A telescopic mast is set by hand, and a bought spring plunger drops into a row of holes so that the inner tube can't slip. This part holds the plunger on the outer tube.

- Outer tube: aluminium 6061, 100 mm outside, 3 mm wall, with a 16 mm radial hole, 25 mm below its top. A plastic bush lies against the tube's bore and must not be touched.
- Plunger: M10 × 1 thread, 14 mm long under its hexagon, which is 12 mm across flats. The hexagon's seat must be 62 mm from the mast's axis, so that the pin reaches its hole.
- The pin must point at the mast's axis.
- If the mast's gas spring fails, the pin carries 26 kg, about 255 N.
- Outdoor-like damp; 50 a year.

The tube's 3 mm wall is too thin for a thread that has to guide a pin, so the thread needs a body of its own. I turn it from 6061-T6 bar, which can be welded to the tube.

A spigot of 15.9 mm drops into the tube's hole and sets the place, but not the direction: it is so short that the body can still lean over 5° sideways on the round tube. So a jig must hold the body square to the tube, in line with the mast's axis, while it is welded. The spigot is 2 mm long in a 3 mm wall, so it can't touch the bush. Above it the body is 20 mm across and stands 12 mm off the tube, which puts the plunger's seat at 62 mm. With the spigot, this gives 14 mm of thread, the plunger's full length.

The 255 N acts only some 6 mm inside the tube's outer face, which makes 1.5 N m at the joint, and a weld round the body carries that easily. At its sides the flat shoulder stands about 1 mm off the round tube, and the weld fills this gap. Heat would spoil a finished thread, so the hole is drilled and tapped after welding, square to the tube and toward the mast's axis.

CAD program (build123d, mm):

```python
"""Plunger boss. z points away from the mast's axis; z = 0 is the shoulder, on the tube's outer face, 50 mm from that axis."""

from build123d import *

BOSS_D = (16, 20)
BOSS_L = (2, 12)
ADD = Mode.ADD


def turned(points, mode=ADD):
    """Revolves a profile of (diameter, z) about the z axis; a third number chamfers that corner."""
    with BuildSketch(mode=Mode.PRIVATE) as s:
        Polygon(*[(p[0] / 2, p[1]) for p in points], align=None)
        for p in points:
            if len(p) > 2:
                chamfer(s.vertices().sort_by_distance((p[0] / 2, p[1], 0))[0], p[2])
    revolve(Plane.XZ * s.sketch, Axis.Z, mode=mode)


(spigot, d), (low, top) = BOSS_D, BOSS_L
with BuildPart() as p:  # thread M10 x 1
    turned([(10, -low), (spigot - 0.1, -low, 0.3), (spigot - 0.1, 0), (d, 0), (d, top, 0.5), (10, top)])

result = p.part
```
